Cross bar for the suction frame of a 350 kg glass lifter. The frame has two, so plan for 300 a year.

Measured from the bar's middle:

- A square holder, 64 mm long and 38.85 mm wide inside, grips the bar at the middle.
- Two sliding cup carriers with the same inside size go one on each side. The glazier sets them anywhere from 200 to 520 mm out, in steps of about 40 mm.
- All three are locked from the same side by hand knobs with a 7 mm nose.
- The carriers must not slide off the ends by accident, but must come off for repair.

Each cup loads the bar with 858 N, either across the knobs' direction or along it, and 161 mm in front of the bar's centre. Rain, grit and rough handling are normal.

Square holders call for a square tube. A 38.1 mm tube slides in them with 0.75 mm of play and cannot turn. It is sawn from S355 with a 3.175 mm wall and zinc-plated.

With the cups at 520 mm, bending at the middle is 858 × 0.52 = 446 N m. With the load along the knobs' direction, the centre hole lies in the stressed face. That leaves about 3,700 mm³ and gives 120 MPa, about a third of the yield strength. With the load across that direction, twisting gives about 18 MPa of shear.

One face has nineteen 7.2 mm holes for the knobs' noses: one in the middle, and nine on each side from 200 to 520 mm at 40 mm steps.

The bar is 1,200 mm long. A carrier at the last station ends at 552 mm. An M5 hole at 582 mm, in the opposite face, takes a stop screw at each end, which comes out for repair.

The model, in OpenSCAD:

```openscad
// Cup bar.

$fn = 96;

TUBE_WALL = 3.175;
BAR = 38.1;
BAR_RADIUS = 6.35;
BAR_LENGTH = 1200;
STOP_SCREW = 18;
DOG_HOLE = 7.2;
BAR_STATIONS = [200 : 40 : 520];

PLUS_X = [0, 90, 0];
MINUS_X = [0, -90, 0];
eps = 0.01;


module rounded_rectangle(wide, high, r) {
    offset(r = r)
        square([wide - 2 * r, high - 2 * r], center = true);
}

module box_section(wide, high, wall, r) {
    difference() {
        rounded_rectangle(wide, high, r);
        rounded_rectangle(wide - 2 * wall, high - 2 * wall, r - wall);
    }
}

// A drilled hole, from the face at "at" into the piece.
module hole(at, along, d, depth) {
    translate(at)
        rotate(along)
            translate([0, 0, -eps])
                cylinder(d = d, h = depth + 2 * eps);
}

module dog_hole(z) {
    hole([BAR / 2, 0, z], MINUS_X, DOG_HOLE, TUBE_WALL);
}


difference() {
    linear_extrude(height = BAR_LENGTH, center = true)
        box_section(BAR, BAR, TUBE_WALL, BAR_RADIUS);

    for (side = [-1, 1])
        hole([-BAR / 2, 0, side * (BAR_LENGTH / 2 - STOP_SCREW)], PLUS_X, 5, TUBE_WALL);

    dog_hole(0);
    for (z = BAR_STATIONS, side = [-1, 1])
        dog_hole(side * z);
}
```
